Each slot in a 400 V servo motor's stator needs insulation between its enamelled wire and the iron. The stack is 140 mm long. A slot opens to the bore by 3.5 mm, is 10 mm wide just behind the tooth tips, widens to 18.5 mm near its bottom and is 18 mm deep, all with small corner radii. A plastic end piece with a 2 mm floor, cut to the same slot shape, lies on each end of the stack. After winding, a flat strip 9.2 mm wide is pushed in lengthwise to close the slot from inside. The winding is tripped at 130 °C, and thickness costs copper space. Twelve slots a motor make 7,200 a year.

Every tenth of a millimetre here is taken from the copper, so I use 0.25 mm film. PPSU softens only near 220 °C, well above the 130 °C trip, and can be folded hot over a form. The blank is a plain rectangle, which a steel-rule die cuts cheaply in tooling at a few thousand a year.

One piece lines the bottom and both flanks, then folds under the tooth tips as far as the mouth. Those lips are about 3.2 mm wide, and the closing strip laps each by some 2.8 mm, so no wire finds a straight way to the iron. The length is 146 mm, 3 mm past the stack at each end: it passes the 2 mm floor of the end piece and stands 1 mm above it.

CAD program (CadQuery, mm):

```python
"""Slot liner. Its lips fold under both tooth tips."""

from math import cos, hypot, radians, sin
import cadquery as cq

SHEET_T = 0.5
SHEETS = 280
STACK_L = SHEETS * SHEET_T
TEETH, TOOTH_W = 12, 9
SLOT_ANGLE = 180 / TEETH
SLOT_MOUTH_W = 3.5
SLOT_TOP, SLOT_BOTTOM, TOOTH_ROOT, SLOT_R, SLOT_TOP_R = 36, 54, 52.5, 1, 0.5
LINER_T = 0.25
LINER_OVER = 3
LINER_L = STACK_L + 2 * LINER_OVER


def polar(radius, angle):
    return radius * cos(radians(angle)), radius * sin(radians(angle))


def turned(point, angle):
    c, s = polar(1, angle)
    return point[0] * c - point[1] * s, point[0] * s + point[1] * c


def rounded_outline(corners):
    """A sketch through corners (x, y, radius)."""
    points = [c[:2] for c in corners]
    outline = cq.Sketch().polygon(points + points[:1])
    for radius in sorted({c[2] for c in corners} - {0}):
        outline = (
            outline.vertices()
            .filter(lambda v: any(c[2] == radius and hypot(v.X - c[0], v.Y - c[1]) < 1e-4 for c in corners))
            .fillet(radius)
            .reset()
        )
    return outline


def slot_side(inset=0):
    """One side of a slot along +x, that far clear of the iron: from the mouth under the tooth's tip, along its flank and across the yoke."""
    c, s = polar(1, SLOT_ANGLE)
    top, flank, root, bottom = SLOT_TOP + inset, TOOTH_W / 2 + inset, TOOTH_ROOT - inset, SLOT_BOTTOM - inset
    return [(top, SLOT_MOUTH_W / 2, 0), (top, (top * s - flank) / c, SLOT_TOP_R - inset), (*turned((root, -flank), SLOT_ANGLE), SLOT_R - inset),
            (bottom, (root - bottom * c) / s, SLOT_R - inset)]


def both_sides(half):
    return [(x, -y, r) for x, y, r in half] + half[::-1]


liner = (
    cq.Workplane("XY")
    .placeSketch(rounded_outline(both_sides(slot_side()[::-1] + slot_side(LINER_T))))
    .extrude(LINER_L)
)

result = liner
```
